The battery hatch of an outdoor robot must keep out rain and hose water, and be opened often. The opening is 470 × 336 mm with 12 mm corners, in a flat aluminium deck, under a flat cover that overlaps it by 24 mm all round. Twelve M6 screws hold the cover, in threads that go right through the deck and are sealed with thread locker; from the hatch's centre they sit at (±247, ±180), (±82.3, ±180) and (±247, ±60) mm. Round each screw a loose washer, 12 mm across and 1.6 mm thick, keeps cover and deck apart. The seal fills that gap from −10 to 45 °C, with a push light enough for a thin cover. Forty are needed a year.

The washers fix the gap at 1.6 mm, so the seal's thickness decides the squeeze. Foam 2.4 mm thick is pressed by a third. That takes up small dents and waves in the plates, and pushes far less than solid rubber would at the same squeeze. Closed-cell EPDM doesn't soak up water and stands weather.

The ring covers the full 24 mm overlap, 518 × 384 mm outside. Its twelve holes are 12.5 mm, so each washer drops in and rests on the deck, not on foam. That leaves nearly 6 mm of foam on both sides of a hole, and the seal runs unbroken inside the screws. It can't stop water that creeps down a screw and through the deck, so the screws need fresh thread locker each time the hatch is closed.

It is cut in one piece. Strips would need four joints, each a possible leak. A laser follows the outline without a cutting die, which 40 pieces a year wouldn't repay.

The part in CadQuery (millimetres):

```python
"""Main gasket. It lies on the deck at Z = 0; the hatch's centre is at x = -85, y = 0, and its long side runs along X."""

import cadquery as cq


def grid(xs, ys):
    return [(x, y) for x in xs for y in ys]


MAIN_HATCH = (-320, 150)
HATCH_HALF = 168
COVER_LAP = 24
FOAM_T = 2.4


def hatch_screws(hatch, count):
    first, last, edge = hatch[0] - COVER_LAP / 2, hatch[1] + COVER_LAP / 2, HATCH_HALF + COVER_LAP / 2
    return grid([first + (last - first) * k / (count - 1) for k in range(count)], (-edge, edge)) + grid((first, last), (-edge / 3, edge / 3))


MAIN_SCREWS = hatch_screws(MAIN_HATCH, 4)


def hatch_plate(hatch, lap=0):
    return (
        cq.Workplane("XY")
        .center((hatch[0] + hatch[1]) / 2, 0)
        .rect(hatch[1] - hatch[0] + 2 * lap, 2 * (HATCH_HALF + lap))
        .extrude(FOAM_T)
        .edges("|Z")
        .fillet(12)
    )


gasket = (
    hatch_plate(MAIN_HATCH, COVER_LAP)
    .cut(hatch_plate(MAIN_HATCH))
    # each takes a washer that limits the squeeze
    .cut(cq.Workplane("XY").pushPoints(MAIN_SCREWS).circle(12.5 / 2).extrude(FOAM_T))
)

result = gasket
```
